Design the underside of a four-wheeled delivery robot's chassis. It closes the frame from below, carries the sliding battery drawer and takes the scrape when the robot grounds.

Measured from the middle of the robot, x across and y along:
- Four bulkheads end in M4 threads at x = ±11, y = ±155 and ±195.
- The battery bay has M4 nuts at x = ±80, y = ±76, and at x = 105, y = ±40.
- The bay is 236 x 130 mm, and the drawer slides on this part.
- Beyond y = ±92 the room belongs to the wheels and their arms; stay within 55 mm of the centreline there, and within y = ±265.
- Elsewhere stay within x = ±145, y = ±92.
- Two bumper posts, 30 mm wide, stand over the centreline. The front one rests on this part from y = -199 to -214, so it must be flat there; the rear one, from y = 199 to 229, ends 23 mm above its flat top.
- It must ride up on a 20 mm lip, with up to 172 N upward at either tip.
- Wet, gritty roads. 200 a year.

The room dictates a cross: a middle of 262 x 172 mm under the battery bay, and a spine 72 mm wide that runs out between the wheel arms.

To ride up on lips, each end is bent up by 36° as a skid 42 mm long, so its tip stands about 26 mm above the belly. With 172 N at the tip, about 53 mm beyond the last bulkhead's face, the 3 mm sheet sees 172 x 53 / 108 = 84 MPa, well inside what 5052-H32 bears.

Laser cutting and two bends make it from one sheet; black anodising protects it. All 14 screw holes are countersunk from below, so no head catches on a kerb and the drawer's side stays flat. Each skid has three slots.

The model, in build123d:

```python
"""Belly plate."""

from build123d import *

WHEELBASE = 350
FORK_GAP = 32
FORK_EAR = 8
PLATE_T = 3
BELLY_HALF, BELLY_WAIST, SPINE_HALF, SKID_Y, SKID_L, SKID_ANGLE = 131, 86, 36, 215, 42, 36
BULKHEAD_SCREW_X = 11
BAY_HALF_X = 118
BAY_HALF_Y = 65
BAY_T = 2
BAY_LIP = 11
BAY_WALL_SCREWS, BAY_END_SCREWS = (-80, 80), (-40, 40)
CLEAR = {2: 2.4, 3: 3.4, 4: 4.5, 5: 5.5, 6: 6.6}
DOWN = (Align.CENTER, Align.CENTER, Align.MAX)
X = Vector(1, 0, 0)
Z = Vector(0, 0, 1)


def spot(at, axis=Z, across=None):
    """A place at a point, with its z along the axis and its x across."""
    axis = Vector(axis).normalized()
    across = Vector(across) if across is not None else (Z if abs(axis.X) > 0.9 else X)
    return Plane(at, x_dir=(across - axis * across.dot(axis)).normalized(), z_dir=axis).location


def drill(places, d, depth):
    with Locations(*places):
        Cylinder(d / 2, depth, align=DOWN, mode=Mode.SUBTRACT)


def countersink(places, d, depth):
    """For an ISO 10642 head."""
    drill(places, CLEAR[d], depth)
    with Locations(*places):
        Cone(CLEAR[d] / 2, 1.12 * d, 1.12 * d - CLEAR[d] / 2, align=DOWN, mode=Mode.SUBTRACT)


def fold(edge, width, t, r, angle):
    """A bend in sheet, from the middle of an edge whose y points out of the sheet and whose z through it; gives the plane on which the flange goes on."""
    edge = Plane(edge)
    axis = Axis(edge.origin + edge.z_dir * (t + r if angle > 0 else -r), edge.x_dir if angle > 0 else -edge.x_dir)
    section = Face.make_rect(width, t, Plane(edge.origin + edge.z_dir * t / 2, x_dir=edge.x_dir, z_dir=edge.y_dir))
    revolve(section, axis, abs(angle))
    return Plane(axis.position + (edge.origin - axis.position).rotate(Axis((0, 0, 0), axis.direction), abs(angle)), x_dir=edge.x_dir, z_dir=edge.z_dir.rotate(Axis((0, 0, 0), axis.direction), abs(angle)))


def mirrored(half):
    """A whole outline from its points at x > 0."""
    return [*half, *[(-x, y) for x, y in reversed(half)]]


BULKHEAD_Y = FORK_GAP / 2 + FORK_EAR / 2
FRAME_SCREWS = [(sx * BULKHEAD_SCREW_X, e * WHEELBASE / 2 + k * BULKHEAD_Y) for e in (-1, 1) for k in (-1, 1) for sx in (-1, 1)]
BAY_SCREWS = [(x, s * (BAY_HALF_Y + BAY_LIP)) for s in (-1, 1) for x in BAY_WALL_SCREWS] + [(BAY_HALF_X - BAY_T - BAY_LIP, y) for y in BAY_END_SCREWS]

with BuildPart() as plate:
    with BuildSketch() as outline:
        half = [(BELLY_HALF, BELLY_WAIST), (SPINE_HALF + 20, BELLY_WAIST), (SPINE_HALF, BELLY_WAIST + 20), (SPINE_HALF, SKID_Y)]
        Polygon(*mirrored([(x, -y) for x, y in reversed(half)] + half), align=None)
        fillet(outline.vertices().filter_by_position(Axis.Y, 1 - SKID_Y, SKID_Y - 1), 3)
    extrude(amount=PLATE_T)
    for s in (-1, 1):
        nose = fold(spot((0, s * SKID_Y, 0), Z, s * X), 2 * SPINE_HALF, PLATE_T, PLATE_T, SKID_ANGLE)
        with BuildSketch(nose) as skid:
            Polygon(*mirrored([(SPINE_HALF, 0), (SPINE_HALF + 7, SKID_L - 13), (SPINE_HALF - 3, SKID_L)]), align=None)
            fillet(skid.vertices().filter_by_position(Axis.Y, 1, SKID_L + 1), 4)
            for k in (-1, 1):
                with Locations((k * 24, SKID_L - 20)):
                    SlotOverall(21, 9, rotation=90 - k * 12, mode=Mode.SUBTRACT)
            with Locations((0, SKID_L - 20)):
                SlotOverall(21, 13, rotation=90, mode=Mode.SUBTRACT)
        extrude(amount=PLATE_T)
    countersink([spot((x, y, 0), -Z) for x, y in FRAME_SCREWS + BAY_SCREWS], 4, PLATE_T)

result = plate.part
```
